The lower covers of a delivery robot overlap at each flank, and a single M4 screw from outside holds both. Behind it something must take that screw and tie it to the deck above.

- Datum: the inner of two 4.5 mm holes in the deck, at its underside. The second hole is 15 mm further out. Screws come from above.
- The deck is 3 mm thick and ends 52 mm out from the datum.
- The cover screw's axis meets the covers' inner face 62 mm out and 18.1 mm down. It rises outward at 1.3°, square to the covers.
- Leave a small gap to the covers, so that they slide on freely.
- A hand may tug the covers outward with 30 N.
- No nut can be held from behind. The screw is undone at every battery change.
- The same piece fits left and right, turned half a turn. 4,000 a year.

A bent strip reaches from the deck's holes to the covers with one fold. I laser cut it from 3 mm mild steel, tumble it and plate it with zinc. All three holes are tapped M4, since no nut can be reached; 3 mm gives just over four turns.

The flange lies under the deck on two screws, so it can't swing. Beyond the deck's edge the strip folds down and leans 1.3° from the upright, which sets the leg parallel to the covers, 0.25 mm behind them. They slide past, and the screw then draws them against the leg.

The strip is 16 mm wide, with its holes on the centre line, so one piece fits both flanks. A 30 N tug about 17 mm below the fold makes 0.5 N·m, or 21 MPa in the 3 mm section.

The part in OpenSCAD (millimetres):

```openscad
// Seam bracket. Hangs under the laser deck and takes the screw that goes through both base shells at the top of their seam.
//
// Drawn with x outward and z up; the datum, the inner deck hole at the deck's underside, lies at (160, 0, 332).

$fn = 96;

WALL = 3;
LAP = 16;
LAP_T = 2;
LAP_PLAY = 0.2;
SLOT_Z = 340;
SEAM_SCREW_AT = [227.15, LAP / 2, 314];
SEAM_LEAN = 1.3;  // square to the base's flank
LASER_DECK_T = 3;
LASER_DECK_PLAY = 2;
LASER_DECK_Z = SLOT_Z - WALL - LASER_DECK_PLAY - LASER_DECK_T;
SEAM_BRACKET_T = 3;
SEAM_BRACKET_XS = [160, 175];

// Centre line, as [x, z]
inset = WALL + LAP_PLAY + LAP_T + 0.25 + SEAM_BRACKET_T / 2;
outward = [cos(SEAM_LEAN), sin(SEAM_LEAN)];
seat = [SEAM_SCREW_AT[0], SEAM_SCREW_AT[2]] - inset * outward;
top = LASER_DECK_Z - SEAM_BRACKET_T / 2;
leg = [for (rise = [top - seat[1], -7]) seat + rise * [-tan(SEAM_LEAN), 1]];

bend_r = 1.5 * SEAM_BRACKET_T;
bend_at = leg[0] - bend_r * [tan((90 - SEAM_LEAN) / 2), 1];
bend_steps = 32;

// One face of the strip, at radius r around the bend
function face(r) = concat(
    [[SEAM_BRACKET_XS[0] - 8, top + r - bend_r]],
    [for (i = [0:bend_steps])
        let (a = 90 - i * (90 - SEAM_LEAN) / bend_steps)
        bend_at + r * [cos(a), sin(a)]],
    [leg[1] + (r - bend_r) * outward]
);

function reversed(points) = [for (i = [len(points) - 1:-1:0]) points[i]];

// A strip along the centre line, bent to an inside radius of one thickness.
module folded(thickness, width) {
    rotate([90, 0, 0])
        linear_extrude(height = width, center = true)
            polygon(concat(
                face(bend_r + thickness / 2),
                reversed(face(bend_r - thickness / 2))
            ));
}

module hole(d) {
    cylinder(d = d, h = 2 * SEAM_BRACKET_T, center = true);
}

difference() {
    folded(SEAM_BRACKET_T, LAP);
    for (at = SEAM_BRACKET_XS)
        translate([at, 0, top])
            hole(4);
    translate([seat[0], 0, seat[1]])
        rotate([0, 90 - SEAM_LEAN, 0])
            hole(4);
}
```
